- Carries 16.1 A, at worst 17.9 A, from a lead to a heating coil without heating the tube on the way.
- Lies on the axis of a tube with a 7.5 mm bore, in packed powder, and is bent together with it.
- Datum: the tube's upright leg axis, and the mid-plane of the ring that it feeds. The leg ends 262 mm up; the bend at its foot has a 16 mm centre-line radius, followed by 36 mm of straight.
- At the top: a 3 mm thick insulator sits on the tube's mouth, then a 16 mm long crimp splice for 4 to 6 mm² that must be half filled.
- At the foot: a coil of 0.9 mm wire, 4.3 mm outside, is welded on. The joint must not be bent.
- Up to 400 °C in the metal around the tube at the foot, and up to 650 °C in the coil that is welded on there; about 100 °C at the splice.
- 400 a year.

Low resistance, welding to the coil and the heat at the foot decide the material: annealed nickel 201 wire, of a stock size. The foot runs at 400 °C or more, and nickel 200 slowly turns brittle above about 315 °C. Nickel 201 is the low-carbon grade for such heat, and conducts and welds at least as well. The life of the pin's foot must still be tested.

At 2.5 mm it fills the coil's bore and has 4.9 mm², which suits the splice. Over its 305 mm it has about 5.3 milliohms cold, so it loses about 1.4 W at 16.1 A, and a few watts when hot.

The pin starts 273 mm up, at the middle of the splice. It follows the leg down, round the 16 mm bend, and runs on 23 mm into the straight. The last 10 mm of that is the lap inside the coil. This leaves 13 mm of straight on both sides of the lap, so neither the leg's bend nor the next one works the weld.

The part in CadQuery (millimetres):

```python
"""Cold pin."""

import cadquery as cq

BEND_R = 16
LEG_H = 262
PIN_D = 2.5  # annealed nickel 201 wire; nickel 200 would turn brittle in the heat at the foot
PIN_LAP = 10
LAP_CLEAR = 13  # straight each side of the welded lap of pin and coil, which must not be bent
PIN_FOOT = LAP_CLEAR + PIN_LAP
BEAD_HEAD_H = 3
SPLICE_L = 16
PIN_H = LEG_H + BEAD_HEAD_H + SPLICE_L / 2

# local x and y of the XZ workplane are the global x and z
path = (
    cq.Workplane("XZ")
    .moveTo(0, PIN_H)
    .lineTo(0, BEND_R)
    .tangentArcPoint((BEND_R, 0), relative=False)
    .lineTo(BEND_R + PIN_FOOT, 0)
)

result = cq.Workplane("XY", origin=(0, 0, PIN_H)).circle(PIN_D / 2).sweep(path)
```
